This drum turns the upper arm of a surgical robot about its own length, through 276° from stop to stop. It bolts to a hollow spindle with six M6 threads on a 78 mm circle and a 6 mm dowel at 39 mm radius, and also preloads the spindle's 90 mm bearing through a 1 mm shim. Distances run outward from that bearing's face; the spindle ends 3 mm inside it. Two 1.5 mm cables each way come from a 34 mm capstan, whose axis is 110 mm away, in a plane at 70 mm. With the arm in the middle of its turn, the capstan stands 7° clockwise of the dowel, seen from the drum's outer end. They pull with up to 1,330 N, and the drum must give at least four times the capstan's torque. The drive plate lies from 0 to 12 mm, and the drum reaches the bearing through a 104 mm hole in it. A 110 mm wheel on the capstan's axis fills the space from 13 to 57 mm. A scale ring of 96 mm bore sits at 14 to 20 mm, and a 30 mm bundle of wires passes through the middle. Yearly need: 300.

The capstan's wheel comes within 55 mm of the drum's axis, so a plain drum can't reach back to the bearing. I put the rim beyond the wheel, from 59 to 81 mm, on a slim hub of 96 mm that also seats the scale ring.

The rim is 144 mm. With the cable's thickness that gives (144 + 1.5) / 34 = 4.3:1. In 276° the capstan turns 3.3 times and the cables travel 10.6 mm along it, which the 22 mm rim covers. Each cable pair leaves the rim over a horn of 15 mm radius, ten cable diameters, and ends at an M6 tensioning thread in a notch.

It is turned from heavy aluminium tube, as the 62 mm bore for the wires is wanted anyway. The hub's end presses on the shim, and a 90 mm pilot centres the drum in the bearing. The six screw holes are counterbored 41 mm deep, so M6 x 55 screws do.

The model, in build123d:

```python
"""J3 drum. Along z from the front bearing, which its hub preloads through a shim."""

import math
from types import SimpleNamespace
from build123d import *

CART = Location()
SLIP = 0.04
LEAD_IN = 0.5
THREADS = {2.5: (0.45, 2.9, 5, 4.5, 2), 3: (0.5, 3.4, 6.5, 5.5, 2.5), 4: (0.7, 4.5, 8, 7, 3), 5: (0.8, 5.5, 10, 8.5, 4), 6: (1, 6.6, 11, 10, 5),
           8: (1.25, 9, 15, 13, 6), 10: (1.5, 11, 18, 16, 8), 12: (1.75, 13.5, 20, 18, 10)}
BEARINGS = {"688": (8, 16, 5), "6800": (10, 19, 5), "6900": (10, 22, 6), "6001": (12, 28, 8), "6902": (15, 28, 7), "6002": (15, 32, 9), "6003": (17, 35, 10), "6804": (20, 32, 7),
            "6004": (20, 42, 12), "61806": (30, 42, 7), "71907": (35, 55, 10), "61808": (40, 52, 7), "7009": (45, 75, 16), "61818": (90, 115, 13), "71824": (120, 150, 16)}
SHIM = 1  # the ring in each joint that is picked by thickness to preload its bearings
CABLE_STOPS = {0.5: 2.4, 0.7: 3, 0.8: 3, 1: 4, 1.5: 5}
FACING = {"+z": Location(), "-z": Rot(0, 180, 0), "+x": Location(Plane.YZ), "-x": Location(Plane((0, 0, 0), (0, -1, 0), (-1, 0, 0))),
          "-y": Location(Plane.XZ), "+y": Location(Plane((0, 0, 0), (-1, 0, 0), (0, 1, 0)))}
SIDES = (1, -1)


def polar(radius, angle, centre=(0, 0)):
    return centre[0] + radius * math.cos(math.radians(angle)), centre[1] + radius * math.sin(math.radians(angle))


def circle(diameter, count, start=0, centre=(0, 0)):
    return [polar(diameter / 2, start + 360 * k / count, centre) for k in range(count)]


def on(way, level, points=((0, 0),), frame=CART):
    """Places on a face that looks this way, at that level; points are the two other coordinates in order."""
    spot = {"x": lambda a, b: (level, a, b), "y": lambda a, b: (a, level, b), "z": lambda a, b: (a, b, level)}[way[1]]
    return [frame * Pos(*spot(*p)) * FACING[way] for p in points]


def moved(places, frame=CART, lift=0):
    return [frame * place * Pos(0, 0, lift) for place in places]


def half_section(corners, edge):
    """The face of a turned shape through (diameter, z), with its outside corners broken."""
    points = [Vector(d / 2, 0, z) for d, z in corners]
    sense = sum(a.cross(b).Y for a, b in zip(points, points[1:] + points[:1]))
    broken = []
    for a, b, c in zip(points[-1:] + points, points, points[1:] + points[:1]):
        u, v = b - a, c - b
        sharp = edge and b.X > 0 and min(u.length, v.length) > 3 * edge and abs(u.dot(v)) < 1e-9 and u.cross(v).Y * sense > 0
        broken += [b - u.normalized() * edge, b + v.normalized() * edge] if sharp else [b]
    return Face(Wire.make_polygon(broken))


def turned(*corners, edge=LEAD_IN, at=CART, mode=Mode.ADD):
    """Revolves (diameter, z) corners about z."""
    revolve(half_section(corners, edge).moved(at), Axis.Z.located(at), mode=mode)


def winding(diameter, cable, middle, turns):
    """A pair of cables in a two-start right-hand groove, with their centres on this diameter, for these turns and one and a half to spare. A neck at each end takes the tool and the cables' eyelet."""
    pitch, leads, root = round(cable + 0.1, 1), math.ceil(turns + 1.5), diameter - cable - SLIP
    row = SimpleNamespace(diameter=diameter, cable=cable, middle=middle, pitch=pitch, leads=leads, root=root, lands=round(diameter - 0.6 * cable, 1), neck=root - 0.2, eyelet=2 * pitch,
                          low=middle - leads * pitch, high=middle + leads * pitch, run_out=max(3 * pitch, CABLE_STOPS[cable] + 1.1) if cable < 1.5 else 3 * pitch)
    row.ends = [row.low - row.run_out / 2, row.high + row.run_out / 2]
    row.drum = [(row.neck, row.low), (row.lands, row.low), (row.lands, row.high), (row.neck, row.high)]
    return row


def sink(places, *corners):
    """Cuts a hole of these (diameter, depth) corners at each place, against its z."""
    cutter = Solid.revolve(half_section([(0, 0), *((d, -depth) for d, depth in corners), (0, -corners[-1][1])][:None if corners[-1][0] else -1], 0), 360, Axis.Z)
    add([cutter.moved(place) for place in places], mode=Mode.SUBTRACT)


def drill(diameter, depth, places, blind=False):
    sink(places, (diameter, 0), (diameter, depth), *([(0, depth + 0.3 * diameter)] if blind else []))


def tap(size, depth, places, through=False):
    """Tapped holes; a blind one is drilled three pitches deeper."""
    pitch = THREADS[size][0]
    core, deep = round(size - pitch + 0.001, 2), depth + 3 * pitch
    sink(places, (size, 0), (size, depth), *([] if through else [(core, depth), (core, deep), (0, deep + 0.3 * core)]))


def clear(size, depth, places, head=0):
    """Clearance holes, counterbored by head."""
    _, hole, bore, *_ = THREADS[size]
    sink(places, *([(bore, 0), (bore, head), (hole, head)] if head else [(hole, 0)]), (hole, depth))


def outline(*corners):
    """A face through (a, b) or (a, b, radius) corners."""
    face = Face(Wire.make_polygon([Vector(c[0], c[1]) for c in corners]))
    for c in (c for c in corners if len(c) > 2):
        face = face.fillet_2d(c[2], [face.vertices().sort_by_distance((c[0], c[1], 0))[0]])
    return face if face.normal_at().Z > 0 else -face


def disc(diameter, centre=(0, 0)):
    return Face(Wire.make_circle(diameter / 2)).moved(Pos(*centre))


MOTOR_LIP = 1.5


def motor_size(**sizes):
    m = SimpleNamespace(**sizes)
    m.wall = -MOTOR_LIP - BEARINGS[m.front][2]  # inside of the front wall
    m.stator_z = m.wall - 3 - m.stator[1]
    m.lead_z = m.stator_z - m.lead / 2 - 0.5
    m.case_z = m.stator_z - m.lead - 4
    m.rear_z = m.case_z + 2.5  # the end cap's spigot, and the rear bearing in it
    m.cap_z = m.rear_z - BEARINGS[m.rear][2] - 2
    m.brake_z = m.cap_z - m.brake[1]
    m.end_z = m.brake_z - m.encoder[1]
    m.rotor_z = m.stator_z + (m.stator[1] - m.rotor[1]) / 2
    m.flat = m.tail / 2 - 0.8
    m.mount_holes = circle(m.mount[1], 4, 45)
    m.cap_holes = circle((m.stator[0] + m.case) / 2, 3, 60)
    m.encoder_holes = circle(m.encoder[0] - 7, 2, 90)
    return m


MEDIUM = motor_size(name="Medium", stator=(68, 32), rotor=(42, 24), case=82, pilot=30, front="6003", rear="6001", seat=20, tail=10, pinion=14, cable=0.7, plate=12,
                    mount=(5, 46, 16), cap_screw=(3, 20), flange=4, brake=(56, 20), encoder=(40, 11), lead=6, rated=1.55, peak=3.0, amps=10, holds=3, grams=(370, 150, 290, 25))
HORN, WAY_CUTTER = 10, 4  # a horn's radius in cable diameters
ADJUSTERS = {4: SimpleNamespace(size=4, length=9, head=(4, 2.5), bore=1.8, out=2, lug=6, inset=4.5, sunk=3.2, room=3.3),
             6: SimpleNamespace(size=6, length=14, head=(5.5, 4), bore=3.2, out=3, lug=10, inset=5.5, sunk=4.5, room=4.5)}


def cable_ends(wheel, cable, faces, pinion, wrap):
    """One end in each face of a wheel. pinion: its direction in the middle of the range; wrap: degrees from there to each horn."""
    a, horn = ADJUSTERS[4 if cable < 1 else 6], HORN * cable
    axis = wheel / 2 - a.inset
    high = axis - cable / 2 - horn
    angle = math.degrees(math.asin(high / (wheel / 2 - horn)))
    frames = [Pos(0, 0, z) * Rot(0, 0, pinion) * Rot(flip, 0, 0) * Rot(0, 0, wrap - angle) for z, flip in zip(faces, (180, 0))]
    return SimpleNamespace(wheel=wheel, adjuster=a, horn=horn, angle=angle, floor=axis - a.room, depth=a.sunk + a.room, frames=frames,
                           lugs=[on("-x", -a.lug / 2, [(axis, -a.sunk)], frame)[0] for frame in frames])


def cable_way(ends):
    """The two notches beside a lug: over the horn, and round the screw's head."""
    half, floor, rim, r = ends.adjuster.lug / 2, ends.floor, ends.wheel / 2, WAY_CUTTER / 2
    spoke = [(y / math.tan(math.radians(ends.angle)), y) for y in (floor, rim + 2 * r)]
    over = (outline((half, rim + 2 * r), (half, floor, r), *spoke) - disc(2 * ends.horn + SLIP, polar(rim - ends.horn, ends.angle))).face()
    far = -math.sqrt(rim * rim - floor * floor) - r
    return [over.fillet_2d(r, over.vertices().group_by(Axis.Y)[0].sort_by(Axis.X)[-1:]), outline((-half, floor, r), (-half, rim + 2 * r), (far, rim + 2 * r), (far, floor))]


def cable_ways(ends):
    for frame in ends.frames:
        for notch in cable_way(ends):
            extrude(notch.moved(frame), ends.depth, dir=-frame.z_axis.direction, mode=Mode.SUBTRACT)
    tap(ends.adjuster.size, ends.adjuster.lug + 1, moved(ends.lugs, lift=0.5), through=True)


def reduction_size(**sizes):
    r = SimpleNamespace(**sizes)
    r.low, *_, r.high = sorted(r.wheel_z + r.capstan_z)
    r.row, r.ends = winding(r.capstan, r.cable, r.track, r.turns), cable_ends(r.wheel, r.first_cable, r.wheel_z, 0, r.wrap)
    return r


REDUCTION = reduction_size(name="Reduction", wheel=110, wheel_z=(1, 18), first_cable=0.8, wrap=245, capstan=34, capstan_z=(18, 40.5), track=28, eyelets=(20.6, 37.6), turns=1, cable=1.5,
                           bearing="6902", first=7, top=35, foot=(30, 6), stub=12, plate=12, screw=(8, 16, 8), keeper=(5, 10, 6))
J3_REDUCTION = reduction_size(**{**vars(REDUCTION), "name": "J3 reduction", "wheel_z": (1, 45), "wrap": 650, "capstan_z": (45, 73.5), "track": 58, "eyelets": (47.5, 70.6), "turns": 3.3,
                                 "first": 37, "top": 68, "foot": (32, 36)})
CRADLE_Y = (-45, 85)
J3_BORE = 66
J3_HUB = 96
J3_DRUM = 144
J3_FACE = CRADLE_Y[0] - MEDIUM.plate  # front of the drive plate
J3_RIM = [J3_FACE - J3_REDUCTION.track + side * 11 for side in SIDES]
J3_DRUM_BOLTS, J3_DOWEL, J3_BOLT_SEAT = circle(78, 6), (0, 39), 40
J3_ENDS = cable_ends(J3_DRUM, REDUCTION.cable, [CRADLE_Y[0] - y for y in J3_RIM], 83, 210)

pilot, (rim, top) = BEARINGS["61818"][0] - SLIP, (CRADLE_Y[0] - y for y in J3_RIM)
with BuildPart() as drum:
    turned((J3_BORE - 4, -3), (pilot, -3), (pilot, SHIM), (J3_HUB - SLIP, SHIM), (J3_HUB - SLIP, rim), (J3_DRUM, rim), (J3_DRUM, top), (J3_BORE - 4, top))
    clear(6, top + 3, on("+z", top, J3_DRUM_BOLTS), top - J3_BOLT_SEAT)
    drill(6.05, 12, on("-z", -3, [J3_DOWEL]), blind=True)
    cable_ways(J3_ENDS)

result = drum.part
```
